Two bearings, 22 mm across, stand 0.2 mm proud of a housing 32 wide and must be clamped there by their outer rings, against up to 1,800 N from a drive screw. The housing has four M3 threads on a 14 mm radius, at 45° to its sides; a lock nut 14 across its flats turns in the middle, and a guard tube with a 36 mm bore surrounds the place. One hundred a year are needed, for damp surroundings.

This is a flat clamp, so it is cut from 3 mm 6061 sheet by laser, with no machining.

The hole in the middle is 18 mm. The nut measures 16.2 over its corners and turns free, while 2 mm of the outer ring's width is still covered. As the bearings stand 0.2 proud, the screws pull the plate onto them before it meets the housing.

At 1,800 N each screw takes 450 N. The push acts at the bearing's rim, about 3 mm inside the screws, and bends the plate most at the middle of its flat sides, where only 7 mm is left beside the hole. On each half of the plate the screws hold 900 N at 9.9 mm from the middle line, and the rim pushes at 7.0 mm on average. That makes 2,610 N mm. On two sections of 7 x 2 mm it would be about 280 MPa, and the alloy yields at about 275, so 2 mm sheet is too weak.

The plate is therefore 3 mm thick, which brings the stress at 1,800 N down to about 125 MPa. Its screws are tightened to 0.3 N m, about 500 N each. Together they pull 2,000 N, a little more than the push, and hold the plate at about 140 MPa, half of what the alloy bears; the usual 1 N m would bend even the thicker plate across the 0.2 gap. The clamp still has to be tested.

The outline is the housing's 32 mm square with its corners cut to a 35 mm circle, because square corners would strike the guard tube.

CAD program (build123d, mm):

```python
"""Thrust cover."""

import math
from build123d import *

UP = (0, 0, 1)
ON_BASE, HANGING = (Align.CENTER, Align.CENTER, Align.MIN), (Align.CENTER, Align.CENTER, Align.MAX)
CLEAR = {3: 3.4, 4: 4.5, 5: 5.5, 6: 6.6}
B608 = (8, 22, 7, 12.5)


def polar(r, angle, centre=(0, 0)):
    return centre[0] + r * math.cos(math.radians(angle)), centre[1] + r * math.sin(math.radians(angle))


def circle_of(r, count, start=0):
    return [polar(r, start + 360 * k / count) for k in range(count)]


PEDESTAL_W = 32
COVER_T = 3  # 2 would yield under the drive screw's 1,800 N
COVER_SCREWS = circle_of(14, 4, 45)


def seats(points, out=UP):
    """A place at each point, with its Z pointing out of the face."""
    return [Plane(p, z_dir=out).location for p in points]


def at_z(points, z, out=UP):
    return seats([(x, y, z) for x, y in points], out)


def barrel(d, z0, z1, at=(0, 0), mode=Mode.ADD):
    with Locations((*at, z0)):
        Cylinder(d / 2, z1 - z0, align=ON_BASE, mode=mode)


def block(x0, x1, y0, y1, z0, z1, mode=Mode.ADD):
    with Locations((x0, y0, z0)):
        Box(x1 - x0, y1 - y0, z1 - z0, align=Align.MIN, mode=mode)


def drill(places, d, depth, lead_in=0):
    with Locations(*places):
        Cylinder(d / 2, depth, align=HANGING, mode=Mode.SUBTRACT)
        if lead_in:
            Cone(d / 2, d / 2 + lead_in, lead_in, align=HANGING, mode=Mode.SUBTRACT)


with BuildPart() as cover:
    barrel(PEDESTAL_W + 3, 0, COVER_T)
    block(-PEDESTAL_W / 2, PEDESTAL_W / 2, -PEDESTAL_W / 2, PEDESTAL_W / 2, 0, COVER_T, Mode.INTERSECT)
    drill(at_z([(0, 0)], COVER_T), B608[1] - 4, COVER_T)
    drill(at_z(COVER_SCREWS, COVER_T), CLEAR[3], COVER_T)

result = cover.part
```
